The exhaust of a vacuum ejector leaves through its side, and this part covers the opening and holds the silencer felt. Measure from the body's side face at the opening's centre. A recess 38 × 18 mm and 1.5 deep surrounds a pocket 35 × 15 at the face, whose walls close in by 2.6° a side. At mid-length both long walls have an undercut from 6.0 to 8.5 mm deep, a 5 mm radius arc centred 3.3 mm off the centre line. The felt is 34.8 × 14.8 mm and 2 mm thick, with a notch 4 mm wide at the middle of each long edge that leaves it 12.4 mm across there, and rests on two posts 3.2 mm below the face, 8.75 mm either side of mid-length. Nothing may stand proud of the face. About 87 L/min flows out, and the opening should not choke it. Service staff must be able to lift the part out with a thin blade. 5 to 50 °C indoors; 20,000 a year.

It has to snap in, press the felt and come out again, so it is moulded in acetal, which bends well.

The plate is 36.8 × 16.8 mm and 1.5 thick, flush in its recess. Sixteen leaning slots, 1 mm wide, open about 200 mm², so 87 L/min leaves at roughly 7 m/s. The plate's underside leaves the felt 1.7 mm and squeezes it by 15%.

Two legs, 4 mm wide and 0.9 thick, carry 0.6 mm barbs. Going in, each bends about 0.47 mm over 5.1 mm, a strain of 1.5 × 0.9 × 0.47/5.1² = 2.4%, which acetal bears where no sharp corner adds to it. From a sharp root it can crack, so the outer root of each leg, which is stretched as the leg bends in, has a 0.3 mm radius. The pocket's edge leaves 0.33 mm for it. The barbs' backs slope and meet the undercut's edge without play, so the grille does not rattle, and a pull slides them out again.

For that pull there is a 0.6 mm gap round the plate, and four notches under its long edges take the blade. Two slides in the mould free the barbs.

CAD program (CadQuery, mm):

```python
"""Silencer grille."""

from math import radians, tan
import cadquery as cq

WALL = 1.5
GRILLE_L = 38
GRILLE_H = 18
GRILLE_GAP = 0.6
CATCH_DEPTH = 6
SLOTS, SLOT_PITCH, SLOT_W, SLOT_LEAN, SLOT_FIELD = 16, 2, 1, 20, (32.4, 12.4)  # no sliver of a 17th slot
LEG_W, LEG_T, LEG_OUT, BARB = 4, 0.9, 7.1, 0.6  # the grille's snap legs
LEG_ROOT = 0.3  # radius of the legs' outer roots, which are stretched in bending; the pocket's edge leaves 0.33
BARB_BACK, PRY_X, PRY_SIZE = 40, 5, (4, 1.6, 0.6)  # the barbs' backs slope, so a blade under the edge lifts the grille out

slots = (
    cq.Sketch()
    .push([(-1.4 + SLOT_PITCH * (i - (SLOTS - 1) / 2), 0) for i in range(SLOTS)])
    .rect(SLOT_W, GRILLE_H, angle=-SLOT_LEAN)
    .reset()
    .rect(*SLOT_FIELD, mode="i")
)
grille = (
    cq.Workplane("XY")
    .rect(GRILLE_L - 2 * GRILLE_GAP, GRILLE_H - 2 * GRILLE_GAP)
    .extrude(-WALL)
    .cut(cq.Workplane("XY").placeSketch(slots).extrude(-WALL))
)

pry = (
    cq.Workplane("XY", origin=(0, 0, -WALL))
    .rarray(2 * PRY_X, GRILLE_H - 2 * GRILLE_GAP, 2, 2)
    .box(*PRY_SIZE, centered=(True, True, False), combine=False)
)
grille = grille.cut(pry)

inner, hook, end = LEG_OUT - LEG_T, 0.15 - CATCH_DEPTH, -CATCH_DEPTH - 2.3
crest = hook - BARB / tan(radians(BARB_BACK))
mid = LEG_ROOT * (1 - 0.5**0.5)  # the middle of the root's arc, from the corner that it fills
legs = (
    cq.Workplane("YZ")
    .polyline([(inner, -WALL), (inner, end), (LEG_OUT - 0.1, end), (LEG_OUT + BARB, crest - 0.3), (LEG_OUT + BARB, crest),
               (LEG_OUT, hook), (LEG_OUT, -WALL - LEG_ROOT)])
    .threePointArc((LEG_OUT + mid, -WALL - mid), (LEG_OUT + LEG_ROOT, -WALL))
    .close()
    .extrude(LEG_W / 2, both=True)
    .mirror("XZ", union=True)
)

result = grille.union(legs)
```
